Two hydraulic cylinders on our panel washer are hinged at their base in forks that are wider than the cylinder's eye. I need the piece that fills the gap on each side.

Measured from the fork's middle plane, the inner faces of its plates are at 53 mm, and each plate is 10 mm thick. The eye is 60 mm wide and 70 mm in diameter, and should keep 1 mm of free play on each side. A 40 mm pin runs through everything, and the fork's holes are opened to size in line after welding. At the relief pressure the eye loads the pin with 159 kN, shared by both plates. Greasy, dusty surroundings. Two per fork, two forks per machine, 120 a year.

From 53 mm in to 31 mm leaves a length of 22 mm. A loose washer would centre the eye, but I want more from this piece. Half of 159 kN on a 10 mm plate alone is 80,000 / (40 × 10) = 200 MPa of bearing pressure. Welded to the plate, the spacer lengthens the pin's seat to about 30 mm net of chamfers and brings that down to some 67 MPa. It also supports the pin close to the eye, so the pin bends less.

It is therefore S355, which welds to the fork, turned from bar. The bore is turned to 38 mm, and brought to 40 mm together with the fork's holes after welding. Turned to 40 mm at once, it would leave nothing to cut once welding has pulled the piece off centre; 38 mm leaves 1 mm all round. The outside is 60 mm: a wall of 10 mm once the bore is finished, and a broad face for the eye to rub on. The outer edges have 1 mm chamfers. Those of the bore are turned 2 mm deep and open to 42 mm, so that 1 mm is left at the finished size to help the pin in.

The model, in FreeCAD:

```python
"""Spacer 22."""

import FreeCAD as App
import Part
from FreeCAD import Vector

SPACER_D = 60


def turned(*profile):
    """A piece of revolution about z, from its half section as (diameter, z)."""
    points = [Vector(d / 2, 0, z) for d, z in profile]
    face = Part.Face(Part.makePolygon(points + points[:1]))
    return face.revolve(Vector(0, 0, 0), Vector(0, 0, 1), 360)


length = 22
bore = 40  # finished in line with the fork's holes, once welded
stock = 2  # left in the bore's diameter for that
lead = 1  # the chamfers, with the bore at its finished size
end = [(bore - stock, lead + stock / 2), (bore + 2 * lead, 0), (SPACER_D - 2 * lead, 0), (SPACER_D, lead)]

result = turned(*end, *[(d, length - z) for d, z in end[::-1]])
Part.show(result)
```
